This is the top cover of a wrist-mounted vacuum unit, unloaded, IP40. Heights are from the vacuum port, positions from the tool axis.

The metal flange plate shows through the roof: 70 mm long with arched ends, 47 mm wide, corners R10. Its top at 49 mm bears on the robot, so the cover must stay below that. M3 threads for countersunk screws wait in the plate's wings at 44 mm, (±33.5, ±22.25). Two locking screws enter the plate's ends level at 43.75 mm, at y = -13 on the right and y = 13 on the left; a 2.5 mm key must reach them.

The seam with the lower cover is centred at 22.6 mm, 108.5 mm across flats and 114.5 mm across corners, with a lip up to 24.4 mm. An inlet of 10.6 mm (x = 16, rear) and a 2.8 mm spindle (y = -15.5, left) cross that seam. Inside, a 12 mm silencer with its axis at 22.6 mm, ending at x = -39, y = 17, must not slide off, and a clip with its top at 38.1 mm, (16, 40), must not rise. We make 1,500 a year.

I mould it in PA6-GF30 with a plain two-plate mould. Everything opens along the pull: the sides lean at least 8°, the seam's holes are half-round, and the key's access is by grooves open at the top instead of holes through the side.

The grooves are 6.4 mm wide and run out from the plate's ends to the edge, with walls of their own inside so that the housing stays closed. The roof lies at 48.5 mm, 0.5 mm below the robot's face, and leaves 0.3 mm round the plate. Four bosses of 8.4 mm reach down to the plate's wings, so the screws clamp solid plastic. Two of them, at (33.5, -22.25) and (-33.5, 22.25), stand only 0.2 mm from a groove's wall, and the mould's steel in that slit would be a blade 2 mm high that soon breaks. So I fill the slit with plastic down to 44 mm, over 5 mm of its length centred on the boss; the steel beside it is then 1 mm thick.

Two ribs do the holding. One stands 0.6 mm beyond the silencer's end; the other hangs 0.5 mm above the clip. Both are moulded in and cost no assembly step. The wall is 2.4 mm, stepped at the rim to pass outside the lower cover's lip with 0.25 mm of play.

CAD program (CadQuery, mm):

```python
"""Upper shell."""

import math
import cadquery as cq

FLANGE_Z = 49
ROOF_Z = 48.5
SEAM_Z = 22.6
WALL = 2.4
DRAFT, BORE_DRAFT = 1, 0.55
ROOT_R = 0.6  # at the feet of bosses
SEAM_SIZE, ROOF_SIZE = (54.25, 57.25), (50.5, 50.5)
SHOULDER_R = 6
SEAM_GAP = 0.5
UPPER_RIM_Z = SEAM_Z + SEAM_GAP / 2
LIP_OUT = 1.8
LIP_Z = SEAM_Z + 1.8
LIP_PLAY = 0.25
PLATE_GAP, OPENING_EDGE = 0.3, 0.2
GROOVE_W, GROOVE_EDGE_R = 6.4, 0.4
GROOVE_WALL = 1.6
COVER_SCREWS = [(sx * 33.5, sy * 22.25) for sx in (-1, 1) for sy in (-1, 1)]
COVER_RECESS_D, COVER_RECESS_DEPTH, COVER_RECESS_R, COVER_SUNK = 6.6, 1, 0.3, 0.4
COVER_BOSS_D = 8.4
SLIT_FILL_L = 5  # of the slit between a boss and a trough's wall, too thin for the mould's steel
RIB_T = 1.4
STOP_RIB_Y, STOP_RIB_GAP = 15, 0.6  # the rib that keeps the silencer on
CLIP_RIB_Y, CLIP_RIB_GAP = 37.6, 0.5  # the rib that keeps the inlet's clip down
INLET_HOLE_D, THROTTLE_HOLE_D = 11.4, 3.6  # both in the seam
PLATE_R = 35
PLATE_W = 47
PLATE_CORNER_R = 10
PLATE_T = 10
PITCH_R = 25
LOCK_Y, LOCK_DEPTH = 13, 5.25
WING_T = 5
WING_Z = FLANGE_Z - PLATE_T + WING_T
M3_CLEAR = 3.4
SHELL_HEAD_D = 5.5
SHELL_HEAD_RIM = 0.4
GALLERY_X = 16
THROTTLE_Y = -15.5
INLET_MOUTH_Y = 43
EXHAUST_MOUTH_X = -18
SILENCER_L = 20
SILENCER_X = EXHAUST_MOUTH_X - 1
CLIP_TOP = 15.5


def tan(degrees):
    return math.tan(math.radians(degrees))


def oval(size, z, inset=0.0):
    """The housing's softly squared outline."""
    mean, swell = (size[0] + size[1]) / 2 - inset, (size[1] - size[0]) / 2
    angles = [math.radians(45 + 7.5 * k) for k in range(25)]
    radii = [mean - swell * math.cos(4 * a) for a in angles]
    points = [cq.Vector(r * math.cos(a), r * math.sin(a), z) for r, a in zip(radii, angles)]
    step = cq.Vector(-1, 1, 0).normalized() * ((mean + swell) * math.radians(7.5))
    half = cq.Edge.makeSpline(points, tangents=[step, step * -1], parameters=list(range(25)), scale=False)
    return cq.Wire.assembleEdges([half, half.rotate(cq.Vector(0, 0, 0), cq.Vector(0, 0, 1), 180)])


def size_at(z):
    return [s + (e - s) * (z - SEAM_Z) / (ROOF_Z - SEAM_Z) for s, e in zip(SEAM_SIZE, ROOF_SIZE)]


def upper_hull(inset=0.0):
    """A bowl from its rim to its closed end, whose edge is rounded."""
    rim_z, roof_z = SEAM_Z + 0.01 if inset else UPPER_RIM_Z, ROOF_Z - inset
    rim, end = oval(size_at(rim_z), rim_z, inset), oval(size_at(roof_z), roof_z, inset)
    bowl = cq.Workplane(obj=cq.Solid.makeLoft([rim, end], True))
    return bowl.faces(">Z").edges().fillet(SHOULDER_R - inset)


def plate_outline(grown):
    return (
        cq.Sketch()
        .circle(PLATE_R + grown)
        .rect(3 * PLATE_R, PLATE_W + 2 * grown, mode="i")
        .vertices(">Y or <Y")
        .fillet(PLATE_CORNER_R + grown)
    )


def plate_opening():
    """The roof's opening, which widens downward."""
    return (
        cq.Workplane("XY", origin=(0, 0, ROOF_Z - 12))
        .placeSketch(plate_outline(PLATE_GAP + 12 * tan(BORE_DRAFT)))
        .extrude(12, taper=BORE_DRAFT)
    )


def grooves(grown=0.0, top=ROOF_Z + 1):
    """The two troughs through which a key reaches the lock screws."""
    r, z = GROOVE_W / 2 + grown, FLANGE_Z - LOCK_DEPTH
    lean = (top - z) * tan(DRAFT)
    trough = (
        cq.Workplane("YZ", origin=(PITCH_R, -LOCK_Y, 0))
        .moveTo(-r, z)
        .threePointArc((0, z - r), (r, z))
        .lineTo(r + lean, top)
        .lineTo(-r - lean, top)
        .close()
        .extrude(PLATE_R)
    )
    return trough.union(trough.rotate((0, 0, 0), (0, 0, 1), 180))


def seam_holes():
    """The air inlet's hole and the one through which the throttle is set; half of each lies in either shell."""
    inlet = cq.Workplane("XZ", origin=(GALLERY_X, INLET_MOUTH_Y, SEAM_Z)).circle(INLET_HOLE_D / 2).extrude(-40)
    throttle = cq.Workplane("YZ", origin=(-INLET_MOUTH_Y, THROTTLE_Y, SEAM_Z)).circle(THROTTLE_HOLE_D / 2).extrude(-40)
    return inlet.union(throttle)


def shell_screw_seat(sunk, recess_d, recess_depth):
    """Recess, countersink and clearance hole for a shell screw whose head starts `sunk` below the surface."""
    cone = sunk + SHELL_HEAD_RIM + SHELL_HEAD_D / 2
    steps = [(0, 0), (recess_d, 0), (recess_d, recess_depth), (2 * (cone - recess_depth), recess_depth),
             (M3_CLEAR, cone - M3_CLEAR / 2), (M3_CLEAR, 6), (0, 6)]
    return (
        cq.Workplane("XZ")
        .polyline([(d / 2, -depth) for d, depth in steps])
        .close()
        .revolve(360, (0, 0, 0), (0, 1, 0))
    )


# trough walls, screw bosses and the stops of silencer and clip
bosses = (
    cq.Workplane("XY", origin=(0, 0, WING_Z))
    .pushPoints(COVER_SCREWS)
    .circle(COVER_BOSS_D / 2)
    .extrude(ROOF_Z - WING_Z, taper=-DRAFT)
)
stop_rib = (
    cq.Workplane("XY", origin=(SILENCER_X - SILENCER_L - STOP_RIB_GAP - 20 / 2, STOP_RIB_Y, LIP_Z + SEAM_GAP + 0.3))
    .placeSketch(cq.Sketch().rect(20, RIB_T).vertices().fillet(0.5))
    .extrude(FLANGE_Z - LOCK_DEPTH - LIP_Z, taper=-BORE_DRAFT)
)
clip_rib = (
    cq.Workplane("XY", origin=(GALLERY_X, CLIP_RIB_Y + 20 / 2, SEAM_Z + CLIP_TOP + CLIP_RIB_GAP))
    .placeSketch(cq.Sketch().rect(RIB_T, 20).vertices().fillet(0.5))
    .extrude(ROOF_Z - SEAM_Z - CLIP_TOP, taper=-BORE_DRAFT)
)
inside = grooves(GROOVE_WALL).union(bosses).union(stop_rib).union(clip_rib)

room = upper_hull(WALL).cut(inside)
feet = [edge for foot in room.faces(">Z").val().innerWires() for edge in foot.Edges()]
room = room.newObject(feet).fillet(ROOT_R)
boss_x, boss_y = COVER_SCREWS[-1]
slit_fill = (  # plastic from the two bosses beside the troughs to the trough walls
    cq.Workplane("XY", origin=(0, 0, WING_Z))
    .pushPoints([(side * boss_x, -side * (boss_y + LOCK_Y) / 2) for side in (1, -1)])
    .rect(SLIT_FILL_L, boss_y - LOCK_Y)
    .extrude(ROOF_Z - WING_Z, taper=-DRAFT)
)
room = room.cut(slit_fill)


def is_groove_rim(edge):
    c = edge.Center()
    beside_groove = abs(abs(c.y) - LOCK_Y) < GROOVE_W and abs(c.x) > PITCH_R + 1 and c.x * c.y < 0
    return beside_groove and (edge.geomType() != "LINE" or c.z > ROOF_Z - 0.1)


shell = upper_hull().cut(grooves())
shell = shell.edges().filter(is_groove_rim).fillet(GROOVE_EDGE_R)
shell = shell.cut(room)
lip_room = cq.Solid.extrudeLinear(oval(SEAM_SIZE, LIP_Z + SEAM_GAP, LIP_OUT - LIP_PLAY), [], cq.Vector(0, 0, -3))
shell = shell.cut(cq.Workplane(obj=lip_room))
shell = shell.cut(plate_opening()).cut(seam_holes())
opening_edge = (
    cq.Workplane("XY", origin=(0, 0, ROOF_Z - 2 * OPENING_EDGE))
    .placeSketch(plate_outline(PLATE_GAP - OPENING_EDGE))
    .extrude(3 * OPENING_EDGE, taper=-45)
)
shell = shell.cut(opening_edge)
seat = shell_screw_seat(COVER_SUNK, COVER_RECESS_D, COVER_RECESS_DEPTH)
for x, y in COVER_SCREWS:
    shell = shell.cut(seat.translate((x, y, ROOF_Z)))
shell = (
    shell.edges("%CIRCLE")
    .filter(lambda e: abs(e.radius() - COVER_RECESS_D / 2) < 0.01 and e.Center().z > ROOF_Z - 0.01)
    .fillet(COVER_RECESS_R)
)

result = shell
```
